Two identical idlers carry the drive from a small gearmotor to a panning camera head, inside a sealed cover.

- Datum: the head's axis, on the face of the plate that holds the pins.
- Fixed steel pins, 3 mm across and 4.5 mm high, stand 25 and 47 mm from the axis.
- Head's wheel: 56 teeth, module 0.5, 20°, from 0.5 to 4 mm above the plate.
- Motor pinion: 16 teeth, 62 mm from the axis, from 0.5 to 4.5 mm above the plate.
- The cover's ledge is 4.8 mm above the plate. It is cut away within 10.5 mm of the row's centre line.
- Torque at the head: 0.8 N m, peak 1.3, at 40°/s, in both directions.
- Two per camera, 300 a year.

The spacing decides the teeth. From the 56-tooth wheel to the first pin is 25 mm, so 2 × 25 / 0.5 − 56 = 44 teeth; the next two centres, 22 and 15 mm, agree.

I hob the gear in brass, which runs on a plain steel pin at this slow speed without a separate bush. The bore is 3.03 mm.

The face is 4.5 mm, which spans both mates even as the gear floats. It also leaves 0.3 mm under the ledge. The tip radius of 11.5 mm reaches 1 mm under that ledge on both sides, so the cover keeps the gear on its pin and no clip is needed.

At the peak a tooth carries 1.3 / 0.014 = 93 N on the wheel's 3.5 mm face, about 136 MPa in bending; at the rated torque it is about 84. The teeth are thinned by 0.06 mm, so the row doesn't bind.

The model, in build123d:

```python
"""Pan idler. The origin is on the gear's own axis, in its face toward the plate; z points away from the plate."""

from math import acos, cos, pi, radians, sin, tan
from build123d import *

UP = (0, 0, 1)
SIDES = (-1, 1)
FINE = 0.5
FINE_BACKLASH = 0.04
PAN_IDLER_TEETH = 44


def toward(point, way):
    return Plane(origin=point, z_dir=way).location


def chain(corners, closed=True):
    """Edges through corners (u, v), (u, v, fillet) or (u, v, -chamfer)."""
    points, stops, edges = [Vector(c[0], c[1]) for c in corners], [], []
    for k, (p, corner) in enumerate(zip(points, corners)):
        if len(corner) == 2:
            stops.append((p, p))
            continue
        a, b = (points[k - 1] - p).normalized(), (points[(k + 1) % len(points)] - p).normalized()
        half, size = acos(a.dot(b)) / 2, corner[2]
        run = size / tan(half) if size > 0 else -size
        stops.append((p + a * run, p + b * run))
        crown = p + (a + b).normalized() * (size / sin(half) - size)
        edges.append(Edge.make_three_point_arc(stops[k][0], crown, stops[k][1]) if size > 0 else Edge.make_line(*stops[k]))
    pairs = zip(stops, stops[1:] + stops[:1] if closed else stops[1:])
    return Wire(edges + [Edge.make_line(a[1], b[0]) for a, b in pairs if (a[1] - b[0]).length > 1e-6])


def outline(corners, plane=Plane.XY):
    face = Face(chain(corners))
    return plane * (face if face.normal_at().Z > 0 else -face)


def turned(corners):
    """The half section (radius, height) of a round piece."""
    return outline(corners, Plane.XZ)


def sink(way, mouths, steps):
    """Round holes, entered from the side `way`; steps are (radius, depth)."""
    tool = Solid.revolve(turned([(0, 0), *[(r, -depth) for r, depth in steps]]), 360, Axis.Z)
    add([toward(mouth, way) * tool for mouth in mouths], mode=Mode.SUBTRACT)


def bore(way, mouths, d, depth):
    sink(way, mouths, [(d / 2, 0), (d / 2, depth), (0, depth)])


def involute_half_angle(r, module, teeth, backlash):
    pitch_r, pressure = module * teeth / 2, radians(20)
    roll = acos(min(1, pitch_r * cos(pressure) / r))
    return (pi * module / 2 - backlash) / (2 * pitch_r) + tan(pressure) - pressure - tan(roll) + roll


def spur_outline(module, teeth, backlash, z=0):
    """Involute teeth of 20 degrees; the middle of one lies on +x."""
    pitch_r = module * teeth / 2
    tip, root = pitch_r + module, pitch_r - 1.25 * module
    foot, step, edges = max(root, pitch_r * cos(radians(20))), 2 * pi / teeth, []
    spot = lambda r, angle: Vector(r * cos(angle), r * sin(angle), z)
    half = lambda r: involute_half_angle(r, module, teeth, backlash)
    for k in range(teeth):
        for s in SIDES:
            edges.append(Edge.make_three_point_arc(*[spot(r, k * step + s * half(r)) for r in (foot, pitch_r, tip)]))
            if foot > root:
                edges.append(Edge.make_line(*[spot(r, k * step + s * half(foot)) for r in (root, foot)]))
        edges.append(Edge.make_three_point_arc(*[spot(tip, k * step + s * half(tip)) for s in (-1, 0, 1)]))
        edges.append(Edge.make_three_point_arc(*[spot(root, k * step + a) for a in (half(foot), step / 2, step - half(foot))]))
    face = Face(Wire(edges))
    return face if face.normal_at().Z > 0 else -face


with BuildPart() as gear:
    extrude(spur_outline(FINE, PAN_IDLER_TEETH, 1.5 * FINE_BACKLASH), 4.5)
    bore(UP, [(0, 0, 4.5)], 3.03, 4.5)

result = gear.part
```
